We need the moving half of a snap catch for a child's wooden case, 100,000 a year. The datum is its pivot, a 1.6 mm pin 1.53 mm off the case's front, with 7.2 mm free between the curls that hold it. Shut, the flap swings down over a stud 10 mm below the pivot, with a rounded head 3.9 mm across and a neck of 3.5 mm, and rests on a boss at the stud's foot. Screw heads 3.8 mm across stand 9.5 mm either side of the stud, and the case ends 20 mm below the pivot. A child's finger must work it with no more than 20 N at the tip. It should stay raised when left there. Wood and screws may shift the stud 0.25 mm up or down, and that mustn't change the snap.

The spring has to be in the flap itself, so I form it from C45 strip, 0.46 mm thick, then harden and temper it to 45 HRC. A 0.7 mm slit runs from 1.2 mm below the pivot out through the tip and makes two arms. The eye is 3.75 mm wide, so each arm springs 0.075 mm sideways over the head. It is 4.4 mm long, which leaves 0.25 mm either way for the wood's movement.

The arms narrow to about 1.1 mm to keep the force down, then widen round the eye to 10.4 mm overall, clear of the screw heads. I estimate 7 N at most at the tip to spring it off the stud, and a stress near 490 MPa from the sideways spring alone, against a yield of about 1300; both need a test, and the curl's grip adds to both.

The tip turns out by 30 degrees for a fingernail. The curl, 7 mm long, is bored 1.59 mm, so it grips the 1.6 mm pin and stays where it is put. It is set after tempering so that the free flap turns at 1 to 4 N at the tip. Those two forces lie only 0.012 mm of bore apart, so the force is the measure, not the bore.

Bored 1.56 mm, it would grip too hard. Sprung open by 0.04 mm, so stout a curl presses on the pin with some 900 N in all; at a friction of 0.2 that takes 0.2 x 900 x 0.8 = 144 N mm to turn, or 10 N at the tip, 14.5 mm out. With an eye 3.6 mm wide, which takes 14 N to spring off the stud, freeing the flap would need 14 + 10 = 24 N, 4 N too much. The pull would also bend the arms outwards with about 125 N mm at their narrowest, which adds some 1600 MPa to the 980 from that eye's sideways spring: they would stay bent.

So the bore is eased to 1.59 mm, and the eye is 3.75 mm wide, which halves the arms' spring. That gives at most 7 + 4 = 11 N and about 490 + 700 = 1190 MPa, still to be tested.

CAD program (CadQuery, mm):

```python
"""Hasp flap, lying on its outer face. The pivot is the x axis; on the shut case -y is down and -z points away from the wood."""

import cadquery as cq

BEND_R = 1
CURL = 295
FLAP_T = 0.46
CLASP_Z = 5  # from the rims to the stud and to the flap's pivot
BARREL_L = 13.2
FLAP_ROOT = 7
HASP_PIN = (1.6, BARREL_L, 2.2, 0.4)  # diameter, grip, head diameter, head height
FLAP_IN = (HASP_PIN[0] - 0.01) / 2  # the flap's curl springs open on the pin, and is set to turn at 1 to 4 N at the tip
FLAP_OUT = FLAP_IN + FLAP_T
FLAP_L, LIP_W, LIP_L, LIP_ANGLE = 12.7, 8.4, 1.8, 30
FLAP_SIDE = [(FLAP_ROOT / 2, -1.6, 0.8), (1.75, -2.9, 1.5), (1.35, -5.8, 1), (7.2, -9.4, 3.6), (LIP_W / 2, -FLAP_L, 0)]
LIP_SIDE = [(LIP_W / 2, 0, 0), (LIP_W / 2 - 2, -LIP_L, 3.5)]
STUD_HEAD = 3.9
SNAP, EYE_PLAY = 0.15, 0.5  # the eye is so much narrower than the stud's head, and so much longer, for wood and screws to move
EYE_W, EYE_L, EYE_Y = STUD_HEAD - SNAP, STUD_HEAD + EYE_PLAY, 2 * CLASP_Z
SLIT_W, SLIT_FROM = 0.7, 1.2  # parts the flap into two arms, which spring sideways over the stud's head


def mirrored(side):
    """The corners of a side, followed by those of its mirror image across the y axis."""
    return side + [(-x, y, r) for x, y, r in reversed(side)]


def outline(corners):
    """A sketch from corners (x, y, radius)."""
    points = [c[:2] for c in corners]
    face = cq.Sketch().polygon(points + points[:1])
    for x, y, r in corners:
        if r:
            face = face.reset().vertices(cq.selectors.NearestToPointSelector((x, y, 0))).fillet(r)
    return face.reset()


def curl(x, width, inner, thickness, angle=CURL):
    """A knuckle that rises from strip lying under the axis on the -y side."""
    return (
        cq.Workplane("XZ")
        .moveTo(x, -inner - thickness / 2)
        .rect(width, thickness)
        .revolve(angle, (0, 0, 0), (1, 0, 0))
    )


lip_axis = (0, -FLAP_L, -FLAP_OUT - BEND_R)

flap = (
    cq.Workplane("XY", origin=(0, 0, -FLAP_OUT))
    .placeSketch(outline(mirrored([(FLAP_ROOT / 2, 0, 0)] + FLAP_SIDE)))
    .extrude(FLAP_T)
    .center(0, -EYE_Y)
    .slot2D(EYE_L, EYE_W, 90)
    .cutThruAll()
)
bend = (
    cq.Workplane("XZ", origin=lip_axis)
    .moveTo(0, BEND_R + FLAP_T / 2)
    .rect(LIP_W, FLAP_T)
    .revolve(LIP_ANGLE, (0, 0, 0), (1, 0, 0))
)
lip = (  # lip for a fingernail
    cq.Workplane("XY", origin=lip_axis)
    .transformed(rotate=(LIP_ANGLE, 0, 0))
    .transformed(offset=(0, 0, BEND_R))
    .placeSketch(outline(mirrored(LIP_SIDE)))
    .extrude(FLAP_T)
)
slit = (
    cq.Workplane("XY")
    .center(0, -SLIT_FROM - FLAP_L)
    .slot2D(2 * FLAP_L, SLIT_W, 90)
    .extrude(-FLAP_L)
)

result = flap.union(bend).union(lip).cut(slit).union(curl(0, FLAP_ROOT, FLAP_IN, FLAP_T))
```
